Please design the water tray that forms the body of a wet tile saw; we need 3,000 a year. Datum: centre of the tray at rim height, x across, y along, z up.

2 mm end walls, 420 mm wide, get welded on with outer faces at y = ±448; their rims cover the middle 375 mm. Three crossbars for the tables are welded between the long sides at y = −220, 32 and 284. The tables span x = −178 to 171 and lift out upwards. The fence mount bolts down on the rim with M6 at (±198, 398). A pump basket 82 mm high stands on the floor at (−130, −372) and must stay below the rim. The drain plug suits a 24.5 mm hole in sheet of about 1 mm, at (60, −395). A cable clip takes an M4 screw at (−195, −400).

Leg brackets are welded under the corners. People lean on the tables with 250 N. It holds gritty water all day and must drain empty.

The tray must hold water and also act as the frame, so it is one sheet of 1.2 mm DC01, laser cut, folded and welded to its ends, then powder coated. That gauge also suits the drain plug.

The floor falls 1° towards the drain, about 16 mm over the length. It lies 84 mm below the rim at the middle and 90 mm at the basket, which leaves about 7 mm above the basket. The floor falls on past the drain to the end wall, so a hole at the brief's y = −395 would leave a puddle up to 0.7 mm deep, about 5 ml, on the last 39 mm. To drain the tray, the hole is at y = −425 instead, which leaves less than 0.2 mm. The plug's designer is asked to move the plug those 30 mm too. It sits partly under the end wall's rim, with about 88 mm of height to reach it.

The long sides stand at x = ±210 and turn inward at the top into a 22 mm rim. This makes each side a channel that resists bending between the crossbars. The rim's edge at x = 188 leaves 10 mm beside the wide table, and it fills the corner next to the end walls' rims. It is notched 24 × 9 mm over each crossbar.

The two fence holes are 8.7 mm for M6 clinch nuts, since 1.2 mm is too thin for a thread. All bends have an inside radius of one thickness.

CAD program (FreeCAD, mm):

```python
"""Tray."""

import math

import FreeCAD as App
import Part
from FreeCAD import Vector

TRAY_T = 1.2
SHEET = 2
CLEAR = {4: 4.5, 5: 5.5, 6: 6.6, 8: 9, 20: 20.5}  # holes for screws
CLINCH_HOLE = 8.7  # for an M6 self-clinching nut
TRAY_W = 420
TRAY_L = 896
TRAY_DEEP = 84
FALL = 1
SIDE_RIM = 22
DRAIN = (60, -425)  # close to the end wall, where the floor is lowest
DRAIN_D = 24.5
LEAD_CLIP = (-195, -400)
TABLE_Y = 32
BAR_PITCH = 252
BARS = [TABLE_Y + k * BAR_PITCH for k in (-1, 0, 1)]
MOUNT_SCREW = (198, 398)
FLOOR = App.Placement(Vector(0, 0, -TRAY_DEEP), App.Rotation(Vector(1, 0, 0), FALL))


def holes(body, plane, d, *points, deep=8):
    """Cuts holes through a wall that lies at the plane."""
    for x, y in points:
        hole = Part.makeCylinder(d / 2, 2 * deep)
        hole.Placement = plane.multiply(App.Placement(Vector(x, y, -deep), App.Rotation()))
        body = body.cut(hole)
    return body


half, end = TRAY_W / 2 - 2 * TRAY_T, TRAY_L / 2 - SHEET - 0.1
bend = 2 * TRAY_T  # outside radius
mid = math.sqrt(0.5)


def bent_sheet(start, up):
    """Level sheet from x = start to the side, bent up (1) or down (-1) at its edge."""

    def point(x, z):
        return Vector(x, -end, up * z)

    outside = Part.Arc(
        point(half, 0),
        point(half + bend * mid, bend - bend * mid),
        point(half + bend, bend),
    )
    inside = Part.Arc(
        point(half + TRAY_T, bend),
        point(half + TRAY_T * mid, bend - TRAY_T * mid),
        point(half, TRAY_T),
    )
    profile = Part.Wire([
        Part.makeLine(point(start, 0), point(half, 0)),
        outside.toShape(),
        Part.makeLine(point(half + bend, bend), point(half + TRAY_T, bend)),
        inside.toShape(),
        Part.makeLine(point(half, TRAY_T), point(start, TRAY_T)),
        Part.makeLine(point(start, TRAY_T), point(start, 0)),
    ])
    return Part.Face(profile).extrude(Vector(0, 2 * end, 0))


# half of the floor, with the bend up to the side
bottom = bent_sheet(0, 1)
bottom.Placement = FLOOR

# side, between the sloping floor and the level rim
front, rear = (FLOOR.multVec(Vector(0, y, bend)) for y in (end, -end))
side_x = TRAY_W / 2 - TRAY_T
outline = Part.makePolygon([
    Vector(side_x, front.y, front.z),
    Vector(side_x, rear.y, rear.z),
    Vector(side_x, -end, -bend),
    Vector(side_x, end, -bend),
    Vector(side_x, front.y, front.z),
])
side = Part.Face(outline).extrude(Vector(TRAY_T, 0, 0))

# rim, with its bend and the notches for the bars
inner = TRAY_W / 2 - SIDE_RIM
rim = bent_sheet(inner, -1)
for y in BARS:
    rim = rim.cut(Part.makeBox(2 * 9, 2 * 12, 4 * TRAY_T, Vector(inner - 9, y - 12, -2 * TRAY_T)))
rim = holes(rim, App.Placement(), CLINCH_HOLE, MOUNT_SCREW)

tray = bottom.fuse(side).fuse(rim)
tray = tray.fuse(tray.mirror(Vector(0, 0, 0), Vector(1, 0, 0))).removeSplitter()
tray = holes(tray, FLOOR, DRAIN_D, DRAIN)
tray = holes(tray, App.Placement(), CLEAR[4], LEAD_CLIP)

result = tray
Part.show(result)
```
